- Hard shell over the back of a robot thumb's root bone. It moves with the bone.
- Datum: the bone's base axis; z runs to the thumb's knuckle at 47 mm, y to the back.
- The outside follows the hand's given surface. The palm's soft skin ends against this shell at y = 4.
- Fixing: one post at z = 20.5, 11 mm high, tapped M2, for a screw 5 mm long.
- Knuckle: caps 11.5 mm across, and a hood behind it that tilts with the thumb, 15° to either side.
- Inside: the bone's rails, 15.6 mm apart over their outer faces and 2.6 mm to either side of the mid-plane; round lugs on the base axis, 15.8 mm across and as far apart as the rails; two screw heads that reach y = 9, at z = 27.9 and 32.8; a cable in a clip 5 mm high; tendon conduits.
- The bone swings 130° about one axis and 60° about the other, close to palm and wrist.
- Water and knocks, no steady load. 5,000 a year.

The outside is given, so what is left to settle is the wall, the edges and the hold. A wall of 1.8 mm in PC-ABS is stiff enough on one screw, whose head is sunk in a well, so nothing catches on cloth.

That screw alone would not keep the shell from turning, though. The post is round and the rails end 1.4 mm short of the seam, so only friction would hold it: 150 N of clamp x 0.2 x 1.6 mm on two faces is about 0.1 N m, or 4 N at the mouth, 23 mm away. A rib inside each flank at z = 32 therefore reaches past the seam, down to y = 1, and stands 0.15 mm off the rail's outer face. The screw has 0.15 mm of play in its hole too, so the mouth can shift by 0.5 mm at most.

Past the seam each rib is a short beam, 1.1 mm thick and 2.6 mm wide, which the rail loads 2.2 mm from its root. At 50 MPa it takes 1.1 x 2.6² / 6 x 50 / 2.2, or about 28 N. That is 14 N at the mouth, twice as far from the screw, and 18 N with the friction. The ribs are 1 mm thick at the tip and 1.2 mm at the root, two thirds of the wall; thicker ones would leave sink marks outside.

The wrist is close when the thumb swings in. The shell's heel therefore ends 6.9 mm below the base axis at the seam and about 4 mm below it at the back, and the given surface has a crease along the seam.

At the other end the mouth is cut back to 2.8 mm below the knuckle's axis on the palm side and rises toward the back, so that the hood can move. The opening round the caps is 13.9 mm, 1.2 mm clear all round with the thumb untilted.

It is injection moulded with the gate on the seam, where the skin hides it. The heel leans at least 4°, as cavity and core shut on each other there. One corner inside the heel is filled, because behind the crease it would trap the core.

CAD program (build123d, mm):

```python
"""Metacarpal cover."""

import math
from collections import namedtuple
from functools import cache
from build123d import *

DRAFT = 1
SHUT_OFF = 4
Finger = namedtuple("Finger", "x z proximal middle yaw spread mcp pip dip")
FINGERS = {
    "index": Finger(-18, 76, 42, 35, 0, -3, 5, 11, 6),
    "middle": Finger(5, 81, 52, 35, 0, -0.5, 4, 13, 20),
    "ring": Finger(28, 79, 45, 33, 0, 3, 5, 14, 6),
    "little": Finger(51, 72, 35, 24, -4, 6, 4, 6, 16),
}
CMC = (-31.5, 0, 7)  # where the thumb's two base axes cross
CMC_LEAN = 15  # of the opposition axis, toward the middle knuckle
THUMB_OPPOSED = 19
THUMB_ABDUCTED = 46
THUMB_METACARPAL = 47
HALF = 9  # half a finger's width
PIP_BARREL = 11.5
PALM_SECTIONS = [
    (-36, -7, 12, -40), (-41.8, -1, 14, -36), (-49.4, 7, 16, -32), (-55.4, 15, 18, -28.5), (-61, 23, 20, -25),
    (-66, 31, 22, -21), (-70, 39, 24, -17.5), (-69.5, 46, 26.5, -13), (-63, 50.5, 29, -9), (-55, 50, 32, -3.5),
    (-48.5, 48.8, 35.6, 3), (-43, 48.8, 39.6, 10), (-39.5, 52, 44, 18), (-36.5, 57, 49.3, 28), (-34, 62, 55, 40),
    (-31.3, 67, 60, 51.5), (-29.3, 71, 63.3, 62), (-28, 75, 64, 70), (-27.5, 79, 63.6, 77), (-27.5, 83, 63, 83),
]
PALM_MIDDLE = [(-70, -11.5), (-54, -8), (-32, -0.5), (0, 0), (30, -4.2), (64, -6)]  # (x, y) of the widest line
PALM_FRONT = [(-7, 20.5), (4, 19.6), (14, 19), (28, 15), (42, 12), (54, 12), (64, 13), (83, 13)]  # (z, depth) between the mounds
PALM_BACK = [(-7, 21), (15, 20.5), (45, 19), (65, 16.5), (83, 13)]
BACK_FALL = [(-70, 23), (-55, 14), (-35, 4), (-15, 1), (10, 0), (35, 0.8), (64, 3)]  # (x, drop)
MOUNDS = [  # ridges, each from one (x, z, reach, height) to another
    ((-13, 17, 24, 8), (-52, 39, 20, 8)),  # ball of the thumb
    ((-47, 17, 15, 2), (-62, 41, 19, 5.5)),  # over the thumb's metacarpal
    ((29, 24, 19, 7), (51, 52, 10, 4)),  # heel of the hand
    ((-4, 35, 14, 2.5), (-21, 56, 12, 2.5)),  # below the index finger
]
PALM_EDGE = [(-6, 19), (8, 28), (40, 13)]  # (z, width over which the palm rounds off to its edges)
BACK_EDGE = [(10, 16), (64, 7)]  # (z, the same for the back)
KNUCKLE_DEPTH, KNUCKLE_ROLL = 9.6, 10  # the skin rolls in to this depth over this height
PALM_WALL, PALM_BOTTOM = 1.8, -3.3
THUMB_SEAM = 4  # behind the metacarpal's axis
CREASE = [(-14, 16), (-7, 10), (-1, 10.5), (8, 9.3), (19, 12.2), (33, 13.8), (45, 17)]  # (z along the metacarpal, depth) of the crease at that seam, which lets the cover pass the wrist
CREASE_FLANKS, CREASE_ROUND = [(-80, 80), (-12, 15), (-4, 8.5), (THUMB_SEAM, 0), (9, -0.2), (16, -5)], 2  # (y, further depth)
THUMB_HEM = -7.2  # the cover's heel, along the metacarpal
HEEL_FILL = [(-11, 7.2), (-8.3, 7.2), (-8.1, 9), (-5, 10), (-5, 13), (-11, 13)]  # (x, y): it fills the corner of that heel behind the crease, so that the core can leave
THUMB_MOUTH = [(26, 0.4), (7, -2.8), (0, -2.8), (-5.6, -1.2), (-9, -3.9), (-11, 14), (26, 14)]  # (y, z) about the thumb's knuckle
COVER_PLAY = 2.4
THUMB_BAR, THUMB_POST = (17, 24), 11  # the metacarpal's middle bar, whose post carries its cover
WELL_FLOOR = 1.2
SIDES = (1, -1)
THUMB_RAIL = (6.1, 7.8)  # inner and outer face of the metacarpal's rails
KEY_Z, KEY_THICK, KEY_PLAY = 32, 1, 0.15  # ribs that bear on these rails, so that the cover can't turn on its post
KEY_TIP, KEY_REACH = 1, 10.5  # y of their tips, and how far out these go, inside the skin


def tan(degrees):
    return math.tan(math.radians(degrees))


def mix(a, b, t):
    return [u + (v - u) * t for u, v in zip(a, b)]


def spot(frame, *point):
    """A point of a piece, in the frame in which the piece is placed."""
    return tuple((frame * Pos(*point)).position)


def way(frame, *direction):
    return tuple(Vector(spot(frame, *direction)) - frame.position)


def blend(rows, at, keys=None):
    """The row at a place on a smooth curve through rows, which never overshoots them."""
    keys = keys or [r[0] for r in rows]
    at = min(max(at, keys[0]), keys[-1])
    rates = [[(v - u) / (q - p) for u, v in zip(a, b)] for a, b, p, q in zip(rows, rows[1:], keys, keys[1:])]
    slopes = [rates[0], *([2 * p * q / (p + q) if p * q > 0 else 0 for p, q in zip(a, b)] for a, b in zip(rates, rates[1:])), rates[-1]]
    k = max(i for i in range(len(rates)) if keys[i] <= at)
    h = keys[k + 1] - keys[k]
    t = (at - keys[k]) / h
    return [(1 + 2 * t) * (1 - t) ** 2 * a + t * (1 - t) ** 2 * h * p + t * t * (3 - 2 * t) * b + t * t * (t - 1) * h * q
            for a, b, p, q in zip(rows[k], rows[k + 1], slopes[k], slopes[k + 1])]


def closed_curve(points):
    return Edge.make_spline(points, periodic=True, parameters=list(range(len(points) + 1)))


def along_x(z=0.0, side=1):
    """A frame whose Z is the pivot axis at that height."""
    return Location(Plane((0, 0, z), x_dir=(0, 1, 0), z_dir=(side, 0, 0)))


def along_y(x=0.0, z=0.0, side=1):
    return Location(Plane((x, 0, z), x_dir=(0, 0, 1), z_dir=(0, side, 0)))


def spun(profile, frame=Location()):
    """A profile of (radius, height) revolved about the frame's Z."""
    with BuildPart() as body:
        with BuildSketch(Plane(frame * Rot(X=90))) as section:
            Polygon(*profile, align=None)
        revolve(section.sketch, Axis(frame.position, way(frame, 0, 0, 1)))
    return body.part


def peg(d, start, end, frame=Location(), draft=0.0):
    """A round peg that narrows toward its end."""
    return spun([(0, start), (d / 2, start), (d / 2 - abs(end - start) * tan(draft), end), (0, end)], frame)


def prism(plane, outline, amount, radius=0.0, draft=0.0, both=True):
    """An outline with rounded corners, extruded with draft."""
    turning = sum(a[0] * b[1] - a[1] * b[0] for a, b in zip(outline, outline[1:] + outline[:1]))
    with BuildPart() as body:
        with BuildSketch(plane) as section:
            Polygon(*(outline if turning > 0 else outline[::-1]), align=None)
            if radius:
                fillet(section.vertices(), radius)
        extrude(section.sketch, amount, taper=draft)
        if both:
            mirror(about=plane)
    return body.part


def shelled(outside, room):
    """A cover or pad: its outside, less the room that the mould's core forms."""
    with BuildPart() as shell:
        add(outside)
        add(room, mode=Mode.SUBTRACT)
    return shell.part


def well(x, z, top, d=2):
    """The sunk seat of a cap screw in a cover."""
    return peg(2 * d + 1.2, top + 16, top + WELL_FLOOR, along_y(x, z), 2 * DRAFT)


def well_wall(x, z, top, d=2):
    """The boss round a screw's well, with the hole in its floor."""
    hole, boss = d / 2 + 0.15, 2 * d - 0.65
    return spun([(hole, top), (boss, top), (boss + 0.55, top + 16), (0, top + 16), (0, top + 1.5), (hole, top + 1.5)], along_y(x, z))


THUMB_AXIS = Pos(CMC) * Rot(Y=CMC_LEAN)
THUMB_SHAFT = THUMB_AXIS * Rot(Z=90 + THUMB_OPPOSED)
METACARPAL = THUMB_SHAFT * Rot(X=-THUMB_ABDUCTED)
THUMB_KNUCKLE = METACARPAL * Pos(0, 0, THUMB_METACARPAL)
THUMB_SCREW_Z = sum(THUMB_BAR) / 2


def nearest(p, a, b):
    """How far along the line from a to b the point p lies, and how far off it."""
    t = ((p[0] - a[0]) * (b[0] - a[0]) + (p[1] - a[1]) * (b[1] - a[1])) / math.dist(a[:2], b[:2]) ** 2
    t = min(max(t, 0), 1)
    return t, math.dist(p, mix(a, b, t)[:2])


def quarter(t):
    """A quarter circle that rises from 0 to 1."""
    return math.sqrt(1 - (1 - min(max(t, 0), 1)) ** 2)


def palm_front(x, z):
    """Depth of the palm's face: its floor, the mounds round the Y-shaped hollow, and the roll toward the knuckles."""
    rise = 0
    for a, b in MOUNDS:
        t, off = nearest((x, z), a, b)
        reach, height = mix(a, b, t)[2:]
        rise += (height * max(1 - (off / reach) ** 2, 0) ** 1.3) ** 2
    rim = blend([(f.x, f.z - 4) for f in FINGERS.values()], x)[1]
    t = min(max((rim - z) / KNUCKLE_ROLL, 0), 1)
    return KNUCKLE_DEPTH + (blend(PALM_FRONT, z)[1] + math.sqrt(rise) - KNUCKLE_DEPTH) * t * (2 - t)


def palm_back(x, z):
    """Height of the back of the hand, which falls away toward the thumb."""
    return blend(PALM_BACK, z)[1] - blend(BACK_FALL, x)[1]


def creased(x, y, z, wall):
    """The palm's face, drawn back into the crease along the thumb's seam."""
    u, v, w = spot(METACARPAL.inverse(), x, y, z)
    above = 1.2 * wall - u - blend(CREASE, w)[1] - blend(CREASE_FLANKS, v)[1]
    return y + 0.9 * (max(above, 0) + max(CREASE_ROUND - abs(above), 0) ** 2 / (4 * CREASE_ROUND))


@cache
def palm_body(wall=0.0, steps=26):
    """The palm with the ball of the thumb as one loft; with a wall, the room inside it."""
    last = len(PALM_SECTIONS) - 1

    def rim(k):
        before, here, after = (blend(PALM_SECTIONS, k + step, range(last + 1)) for step in (-0.5, 0, 0.5))
        ends = []
        for i, side in ((0, 1), (2, -1)):
            dx, dz = (after[i] - before[i], after[i + 1] - before[i + 1]) if 0 < k < last else (0, 1)
            ends.append((here[i] + side * wall * dz / math.hypot(dx, dz), here[i + 1] - side * wall * dx / math.hypot(dx, dz)))
        return ends

    edges, wires = list(zip(*(rim(k / 3) for k in range(3 * last + 1)))), []
    for a, b in map(rim, range(last + 1)):
        ring = []
        for k in range(-steps // 2, 3 * steps // 2):  # from the middle of the back, round the thumb and over the palm
            x, z = mix(a, b, (1 - math.cos(math.pi * k / steps)) / 2)
            inset = min(nearest((x, z), p, q)[1] for edge in edges for p, q in zip(edge, edge[1:]))
            mid = blend(PALM_MIDDLE, x)[1]
            face, width = (wall - palm_front(x, z), blend(PALM_EDGE, z)[1]) if 0 <= k < steps else (palm_back(x, z) - wall, blend(BACK_EDGE, z)[1])
            y = mid + (face - mid) * quarter(inset / (width - wall))
            ring.append(Vector(x, creased(x, y, z, wall) if 0 < k < steps else y, z))
        wires.append(Wire([closed_curve(ring)]))
    return Solid.make_loft(wires)


def thumb_zone(seam):
    """All that lies behind the thumb's seam."""
    return prism(Plane(METACARPAL * Location(Plane.YZ)), [(seam, -30), (40, -30), (40, 70), (seam, 70)], 45)


def thumb_mouth(play):
    """What skin and cover leave open round the thumb's knuckle; the seat of the front cap is countersunk."""
    r = (PIP_BARREL + play) / 2
    return [spun([(0, -HALF - 7), (r + 4, -HALF - 7), (r, -HALF - 0.5), (r, HALF + 1.6), (0, HALF + 1.6)], THUMB_KNUCKLE * along_x() * Rot(Z=60)), prism(Plane(THUMB_KNUCKLE * Location(Plane.YZ)), THUMB_MOUTH, 25)]


def key_rib(side):
    """A rib from beside the rail out through the flank; it thickens away from its tip, so that the core can leave."""
    near, far, half = side * (THUMB_RAIL[1] + KEY_PLAY), side * 20, KEY_THICK / 2
    return prism(Plane.XZ, [(near, KEY_Z - half), (far, KEY_Z - half), (far, KEY_Z + half), (near, KEY_Z + half)], -20, draft=-DRAFT / 2, both=False)


@cache
def metacarpal_cover():
    """In the metacarpal's own frame. A screw in a sunk well holds it, and two ribs keep it from turning."""
    here = METACARPAL.inverse()
    with BuildPart() as outside:
        add(palm_body().moved(here))
        add(thumb_zone(THUMB_SEAM).moved(here), mode=Mode.INTERSECT)
        add(peg(200, PALM_BOTTOM, 80).moved(here), mode=Mode.INTERSECT)
        for zone in thumb_mouth(COVER_PLAY):
            add(zone.moved(here), mode=Mode.SUBTRACT)
        add(prism(Plane.YZ, [(0, THUMB_HEM), (30, THUMB_HEM + 30 * tan(SHUT_OFF)), (30, -30), (0, -30)], 30), mode=Mode.SUBTRACT)
        add(well(0, THUMB_SCREW_Z, THUMB_POST), mode=Mode.SUBTRACT)
        # Stock for the ribs' tips, past the seam; the room takes away all else of it
        add(prism(Plane.XY.offset(KEY_Z), [(-KEY_REACH, KEY_TIP), (KEY_REACH, KEY_TIP), (KEY_REACH + 0.1, THUMB_SEAM + 1), (-KEY_REACH - 0.1, THUMB_SEAM + 1)], KEY_THICK))
    with BuildPart() as room:
        add(palm_body(PALM_WALL).moved(here))
        add([well_wall(0, THUMB_SCREW_Z, THUMB_POST), prism(Plane.XY.offset(THUMB_HEM - 1), HEEL_FILL, 7, both=False)], mode=Mode.SUBTRACT)
        add([key_rib(side) for side in SIDES], mode=Mode.SUBTRACT)
    return outside.part, room.part


result = shelled(*metacarpal_cover())
```
